In a suction robot, this part holds a fan motor over its impeller, closes the fan's housing and lets the exhaust rise past the motor. On the fan's axis, with heights from the housing's rim (radius 34 to 36), a foam ring of radius 33.5 to 36.5, 1.5 thick, seals that rim when squeezed to 1 mm, four screw posts 6.2 thick end at 1.8 at radius 42, 28° from x and every 90°, and the motor, 30 mm wide, stands at 5 with a 10 mm boss 1.8 long and three M2.5 threads at radius 10. Below it spins a 61 mm impeller at 20,000 rpm, whose hub reaches 1.5 and whose inlet has only 0.55 mm of air round it, and above it an exhaust hood of radius 37 stands at 3, held by screws at (0, ±24) with seats at 13; 100,000 a year.

The motor must stand stiffly and true while air passes all round it. I use a disc of radius 29 for the motor and a flange of inner radius 34, joined by eleven slanted vanes. The ring between them has 990 mm² before the vanes, and the vanes take swirl out of the air as well as carrying the motor.

Glass-filled nylon keeps the vanes stiff beside a warm motor. Disc and flange lie at different heights, one above the other's top face, so the mould parts on one flat plane.

Each lug drops over its post with 0.4 mm of room across. That centres the motor well enough for the impeller's 0.55 mm gap. A low skirt outside the foam ring keeps it in place, and a hole of 10.15 mm centres the motor's boss. Two posts rise to 13 mm for the hood's screws.

The model, in build123d:

```python
"""Fan carrier. Z runs along the fan's axis toward the motor; the housing's rim lies at z = 47."""

import math
from build123d import *

DRAFT = 0.6
WALL = 2
GASKET_GAP = 1
GROOVE_W = 3.4
GROOVE_H = 1.8
BOSS_D = 6.2
PILOT_D = 2.3
LUG_D = 9
LUG_SEAT = 0.8
LUG_ROOM = 0.4
LUG_CLEAR_D = 3.4
MOTOR_SCREW_CLEAR = 2.8
FAN_R = 34
FAN_RING_Z = 47
CARRIER_Z = FAN_RING_Z + GASKET_GAP + WALL
CARRIER_R, CARRIER_DISC_R, VANES = 37.7, 29, 11
FAN_LUG_R, FAN_LUG_ANGLE = 42, 28
FAN_BOSS_D = 10
FAN_HOLES_R = 10
HOOD_R = 37
HOOD_WALL = 1.6
HOOD_POST_Z = 60
HOOD_SCREWS = ((0, 24), (0, -24))
CUT = Mode.SUBTRACT


def tan(degrees):
    return math.tan(math.radians(degrees))


def polar(r, degrees):
    return r * math.cos(math.radians(degrees)), r * math.sin(math.radians(degrees))


FAN_SCREWS = [polar(FAN_LUG_R, FAN_LUG_ANGLE + 90 * k) for k in range(4)]
FAN_MOTOR_SCREWS = [polar(FAN_HOLES_R, 120 * k) for k in range(3)]


def turned(profile, mode=Mode.ADD):
    """Revolves a profile of (radius, z) corners about Z; a third number rounds its corner."""
    section = Face(Wire.make_polygon([(r, 0, z) for r, z, *_ in profile]))
    for r, z, radius in (corner for corner in profile if len(corner) == 3):
        section = section.fillet_2d(radius, [section.vertices().sort_by_distance((r, 0, z))[0]])
    add(Solid.revolve(section, 360, Axis.Z), mode=mode)


def post(d, z0, z1, draft=DRAFT, mode=Mode.ADD):
    """A round post that stands on z0 and is d across at its tip z1."""
    turned([(0, z0), (d / 2 + abs(z1 - z0) * tan(draft), z0), (d / 2, z1), (0, z1)], mode)


def hole(d, mouth, floor, draft=0.0, lead_in=0.0):
    """A hole that is d across at its mouth."""
    way = math.copysign(lead_in, floor - mouth)
    entry = [(d / 2 + lead_in, mouth), (d / 2, mouth + way)] if lead_in else [(d / 2, mouth)]
    turned([(0, mouth), *entry, (d / 2 - abs(floor - mouth) * tan(draft), floor), (0, floor)], CUT)


def pilot(mouth, floor):
    """The cored hole for a 2.9 thread-forming screw."""
    hole(PILOT_D, mouth, floor, 0.5, 0.3)


low, high = CARRIER_Z - WALL, CARRIER_Z + WALL
with BuildPart() as carrier:
    with BuildSketch(Plane.XY.offset(low)):
        Circle(CARRIER_R)
        with PolarLocations(FAN_LUG_R - 2.5, 4, FAN_LUG_ANGLE):
            SlotCenterToCenter(5, LUG_D)
        Circle(FAN_R, mode=CUT)
    extrude(amount=WALL)
    skirt_r = FAN_R + (WALL + GROOVE_W) / 2  # locates the gasket, which is stuck inside it
    turned([(skirt_r, low), (skirt_r + 0.05, low - GROOVE_H), (CARRIER_R - 0.05, low - GROOVE_H), (CARRIER_R, low)])
    post(2 * CARRIER_DISC_R, CARRIER_Z, high, 0)
    # Guide vanes carry the motor's disc and take the swirl out of the air
    with BuildSketch(Plane.XY.offset(low)):
        with PolarLocations((CARRIER_DISC_R + FAN_R) / 2, VANES):
            Rectangle(12, 1.8, rotation=40)
        Circle(HOOD_R - HOOD_WALL - 0.2, mode=Mode.INTERSECT)
    extrude(amount=2 * WALL)
    with Locations(*FAN_SCREWS):
        post(LUG_D - 1.4, CARRIER_Z, CARRIER_Z + LUG_SEAT, 0)
        hole(BOSS_D + LUG_ROOM, low, low + LUG_SEAT, lead_in=0.3)
        hole(LUG_CLEAR_D, low, high)
    with Locations(*HOOD_SCREWS):
        post(BOSS_D, high, HOOD_POST_Z)
        pilot(HOOD_POST_Z, CARRIER_Z + 1.2)
    hole(FAN_BOSS_D + 0.15, high, CARRIER_Z, lead_in=0.3)
    with Locations(*FAN_MOTOR_SCREWS):
        hole(MOTOR_SCREW_CLEAR, CARRIER_Z, high)

result = carrier.part
```
